A robotic mower's drive wheel is held by a nut in a well in the wheel's face. This part closes the well against mud and grass, and must come off whenever the wheel does. Datum: the wheel's axis at its outer face, z outward, in mm.
- Well: 42 diameter, 15 deep, on a floor 3 thick.
- Two slots through that floor, at 0° and 180°, from radius 17.6 to 20.2 and 8.6 wide.
- The shaft's end reaches z −1 and must stay clear.
- Six windows in the face, from radius 37 outward, centred every 60° from 0°; keep them open.
- Stand no more than 8 beyond the face.
- It is pressed on by hand and prised off, outdoors, many times.
- 120,000 a year.

It has to snap in and out for years, so I choose polypropylene, which bears repeated bending, and mould the snaps in one piece with the cap.

Two legs, 8 mm wide, reach through the slots and catch under the floor with barbs that overlap it by 0.6 mm. They bend freely over about 12 mm, so passing the slot strains them by about 1%. Square catching faces would hook under the floor and not slide off it, so prising would tear them rather than free the cap. Mine therefore slope at 45°, from z −18 at the leg to z −18.8 at the barb's edge. Each leg takes about 3 N to bend by 0.6 mm, so with friction of 0.3 the two let go at roughly 11 N. The flange lies flat on the wheel's face, where a blade can't get under it, so a notch 6 mm wide, 4 mm deep and 1.2 mm high runs into the underside of the lobe at 90°, from its tip. Whether the barbs hold the cap on in grass, and the force to prise it off, are to be tested. Two slides in the mould form the barbs. A short skirt of 41.7 mm centres the cap in the well.

The flange has three lobes. Their tips reach radius 36.8 on the solid spokes between windows, and elsewhere the edge stays well inside the windows' start. The dome rises 6 mm with a 2.5 mm wall, which leaves 4.5 mm over the shaft's end.

The part in CadQuery (millimetres):

```python
"""Hub cap. Its origin is on the wheel's axis, 34 behind the wheel's outer face; z points outward."""

import math
import cadquery as cq

THIN = 2.5  # small mouldings
DRAFT = 1
SLIGHT = 0.6
WHEEL_FACE = 34
HUB_FLOOR = 16
NUT_WELL = 42
HUB_CAP_D = 58
CAP_LEG, CAP_LEG_WIDTH, CAP_BARB = (18.5, 20), 8, 0.6  # two legs snap through the floor of the nut's well, and the cap is prised off
PRISE_NOTCH = (6, 4, 1.2)  # width, depth and height: it lets a blade in under one lobe


def slope(degrees):
    return math.tan(math.radians(degrees))


def polar(radius, degrees):
    return radius * math.cos(math.radians(degrees)), radius * math.sin(math.radians(degrees))


def peg(d, z0, z1, draft=DRAFT):
    """A round prism on the axis. It has the diameter at z0 and narrows toward z1."""
    height = abs(z1 - z0)
    direction = cq.Vector(0, 0, math.copysign(1, z1 - z0))
    return cq.Workplane(obj=cq.Solid.makeCone(d / 2, d / 2 - height * slope(draft), height, cq.Vector(0, 0, z0), direction))


plan = [
    polar(radius, 120 * k + 90 + turn)
    for k in range(3)
    for radius, turn in (
        (HUB_CAP_D / 2 + 8, -9),
        (HUB_CAP_D / 2 + 8, 9),
        (HUB_CAP_D / 2, 26),
        (HUB_CAP_D / 2, 60),
        (HUB_CAP_D / 2, 94),
    )
]
(inner, outer), skirt, barb = CAP_LEG, WHEEL_FACE - 6, CAP_LEG[1] + 0.2 + CAP_BARB
leg = (
    cq.Workplane("XZ")
    .polyline([
        (inner - 0.25, WHEEL_FACE + 4),
        (inner, HUB_FLOOR - 4),
        (outer - 0.5, HUB_FLOOR - 4),
        (barb, HUB_FLOOR - 1.2),
        (barb, HUB_FLOOR - barb + outer),
        (outer, HUB_FLOOR),
        (outer, WHEEL_FACE + 4),
    ])  # the barbs catch at 45 degrees, so that they let go
    .close()
    .extrude(9, both=True)
    .intersect(
        cq.Workplane("XY", origin=(0, 0, WHEEL_FACE + 4))
        .rect(60 + 0.4, CAP_LEG_WIDTH + 0.4)
        .extrude(-(WHEEL_FACE + 4), taper=SLIGHT)
    )
)
(width, depth, height), tip = PRISE_NOTCH, plan[0][1]

lobes = cq.Sketch().polygon(plan + plan[:1]).vertices().fillet(3)
dome = peg(NUT_WELL + 6, WHEEL_FACE + 1, WHEEL_FACE + 6, 30).faces(">Z").edges().fillet(1.5)
notch = (
    cq.Workplane("XY", origin=(0, tip + (1 - depth) / 2, WHEEL_FACE))
    .rect(width, depth + 1)
    .extrude(height, taper=DRAFT)
)

result = (
    cq.Workplane("XY", origin=(0, 0, WHEEL_FACE))
    .placeSketch(lobes)
    .extrude(THIN, taper=25)
    .union(dome)
    .union(peg(NUT_WELL - 0.3, WHEEL_FACE, skirt, SLIGHT))
    .cut(peg(NUT_WELL - 4, skirt, WHEEL_FACE + 6 - THIN))
    .cut(notch)
    .union(leg)
    .union(leg.rotate((0, 0, 0), (0, 0, 1), 180))
)
```
